A strap holds an actuator's thin-walled tube down in its foot.

Measured from the tube's axis:
- Tube outside 54.96 mm, wall about 1.5 mm.
- The foot's flat tops are 3 mm above the axis, on both sides, with M4 threads 35.5 mm out. They reach 42 mm out and are 26 mm long.
- The strap must pull on the tube and never bottom on the foot.
- A plastic ring slides inside the tube with 0.2 mm of play and must stay free, so each screw is tightened to 0.5 N m only.
- Endwise thrust goes elsewhere; the strap holds the tube down and still.
- Indoors, in view.
- Two per actuator, 6,000 a year.

At 0.5 N m an M4 screw pulls with about 0.5 / (0.2 x 0.004) = 625 N. That force acts on an ear, some 7.8 mm outside the hoop's middle line. In strip 20 mm wide and 2.5 mm thick the bending is 625 x 7.8 / 20.8 = 234 MPa. Mild steel would be near its yield, so the strip is S355, with 355 MPa. The torque limit protects the strap as well as the tube.

The inner face follows the tube's radius over the top, then turns out through 2.5 mm bends into flat ears. The ears lie 3.5 mm above the axis, 0.5 mm clear of the foot, so all the pull reaches the tube. They end 41 mm out, inside the foot's edge, with 4.5 mm holes.

One thickness and simple bends suit blanking from strip and forming in one stroke. Zinc plating protects the cut edges.

The part in build123d (millimetres):

```python
"""Band."""

import math
from build123d import *

AXIS_H = 41
SLIP = 0.04  # the tube's outside is this much under TUBE_D
CLEAR = {2.5: 2.9, 3: 3.4, 4: 4.5, 5: 5.5}  # ISO 273 medium
TUBE_D = 55
FOOT_TOP = AXIS_H + 3
BAND_W, BAND_T, BAND_R, BAND_END_Y = 20, 2.5, 2.5, 41
BAND_SCREW, BAND_SCREW_Y = 4, 35.5
BAND_GAP = 0.5
BAND_EAR = FOOT_TOP + BAND_GAP - AXIS_H


def band_face(lift):
    """One face of the band, from ear to ear; lift = 0 lies on the tube."""
    hoop, bend = (TUBE_D - SLIP) / 2, BAND_R + BAND_T
    rise = math.asin((BAND_EAR + bend) / (hoop + bend))
    foot = (hoop + bend) * math.cos(rise)
    touch = ((hoop + lift) * math.cos(rise), (hoop + lift) * math.sin(rise))
    with BuildLine() as face:
        for side in (1, -1):
            Line((side * BAND_END_Y, BAND_EAR + lift), (side * foot, BAND_EAR + lift))
            RadiusArc((side * foot, BAND_EAR + lift), (side * touch[0], touch[1]), side * (bend - lift))
        ThreePointArc(touch, (0, hoop + lift), (-touch[0], touch[1]))
    return face.line


with BuildPart() as band:
    with BuildSketch():
        with BuildLine():
            add(band_face(0))
            add(band_face(BAND_T))
            for side in (1, -1):
                Line((side * BAND_END_Y, BAND_EAR), (side * BAND_END_Y, BAND_EAR + BAND_T))
        make_face()
    extrude(amount=BAND_W / 2, both=True)
    with Locations(Pos(0, BAND_EAR + BAND_T, 0) * Rot(-90, 0, 0)), GridLocations(2 * BAND_SCREW_Y, 0, 2, 1):
        Hole(CLEAR[BAND_SCREW] / 2, BAND_T)

result = band.part
```
